Two of these in each server (6,000 a year) roof a row of six drive trays and hold the circuit board that the drives plug into. Datum: centre line, chassis front, shelf underside (x, y, z; mm).

- Side walls at x = ±217.8.
- Five partitions, 1.2 thick, at x = 0, ±72.75 and ±145.5. They are notched 1.0 high from the front to y = 30 and solid behind.
- Trays below reach z = −0.4; those above start at z = 0.9. A lip on each lower tray rises to z = 0.6 and must stop at y = 3.
- The board's front face is at y = 124. Its M3 screws are at z = −5.7, x = −177.075, −104.325, −31.575, 41.175, 113.925 and 186.675. Plugging in a drive pulls on a screw with up to 59 N.
- Under each screw a socket's top lies at z = −9.6.

Only 1.3 mm is free between the trays, so the shelf is 0.8 mm galvanised steel. It is turret-punched, then bent on a press brake.

The front edge at y = 3 is the trays' stop. Five slits, 1.4 wide, run from y = 30 to the rear and straddle the partitions, which carry the shelf every 72.75 mm. It is 435.2 wide, 0.2 mm clear of each wall.

At the rear, six tabs of 24 mm width turn down to meet the board at y = 124. They end at z = −8.9, 0.7 mm above the sockets. Each has an extruded hole with 1.8 mm of M3 thread, since the bare sheet would give less than two turns.

A screw's 59 N bends its tab with 59 × 5.7 / (24 × 0.8² / 6) = 131 MPa, about half of the sheet's minimum tensile strength of 270 MPa.

The part in FreeCAD (millimetres):

```python
"""Drive shelf."""

import math

import FreeCAD as App
import Part
from FreeCAD import Vector

WIDTH = 438
BASE_T, THIN = 1.2, 0.8
OUT = WIDTH / 2
IN = OUT - BASE_T
WALL_FRONT = 3
BAY_PITCH = 72.75
MOUTH = WALL_FRONT
CAGE_REAR = 124
BAY_X = [(i - 2.5) * BAY_PITCH for i in range(6)]
DIVIDER_X = [(i - 2) * BAY_PITCH for i in range(5)]
DIVIDER_T = 1.2
CAGE_LAP = 30
U2_X = [x + 4.8 for x in BAY_X]
PLANE_TAB = 24
PLANE_SCREW_Z = -5.7

shelf = Part.makeBox(
    2 * (IN - 0.2), CAGE_REAR - 3 - MOUTH, THIN, Vector(-(IN - 0.2), MOUTH, 0)
)


def tab_point(y, z):
    return Vector(-PLANE_TAB / 2, y, z)


# Sheet bent at a radius of one thickness
bend_y = CAGE_REAR - 2 * THIN
diag = math.sqrt(0.5)
p1 = tab_point(CAGE_REAR, PLANE_SCREW_Z - 3.2)
p2 = tab_point(CAGE_REAR, -THIN)
outer_mid = tab_point(bend_y + 2 * THIN * diag, -THIN + 2 * THIN * diag)
p3 = tab_point(bend_y, THIN)
p4 = tab_point(CAGE_LAP, THIN)
p5 = tab_point(CAGE_LAP, 0)
p6 = tab_point(bend_y, 0)
inner_mid = tab_point(bend_y + THIN * diag, -THIN + THIN * diag)
p7 = tab_point(CAGE_REAR - THIN, -THIN)
p8 = tab_point(CAGE_REAR - THIN, PLANE_SCREW_Z - 3.2)
profile = Part.Wire([
    Part.LineSegment(p1, p2).toShape(),
    Part.Arc(p2, outer_mid, p3).toShape(),
    Part.LineSegment(p3, p4).toShape(),
    Part.LineSegment(p4, p5).toShape(),
    Part.LineSegment(p5, p6).toShape(),
    Part.Arc(p6, inner_mid, p7).toShape(),
    Part.LineSegment(p7, p8).toShape(),
    Part.LineSegment(p8, p1).toShape(),
])
tab = Part.Face(profile).extrude(Vector(PLANE_TAB, 0, 0))

# Extruded holes, tapped M3.
collar = Part.makeCylinder(
    (3 + THIN) / 2, 1, Vector(0, CAGE_REAR - THIN, PLANE_SCREW_Z), Vector(0, -1, 0)
)
bore = Part.makeCylinder(
    3 / 2, THIN + 1, Vector(0, CAGE_REAR, PLANE_SCREW_Z), Vector(0, -1, 0)
)
tab = tab.fuse(collar).cut(bore)

for x in U2_X:
    shelf = shelf.fuse(tab.translated(Vector(x, 0, 0)))

slot_w = DIVIDER_T + 0.2
for x in DIVIDER_X:
    slot = Part.makeBox(
        slot_w, CAGE_REAR - CAGE_LAP, 2 * THIN, Vector(x - slot_w / 2, CAGE_LAP, -THIN)
    )
    shelf = shelf.cut(slot)

result = shelf.removeSplitter()
Part.show(result)
```
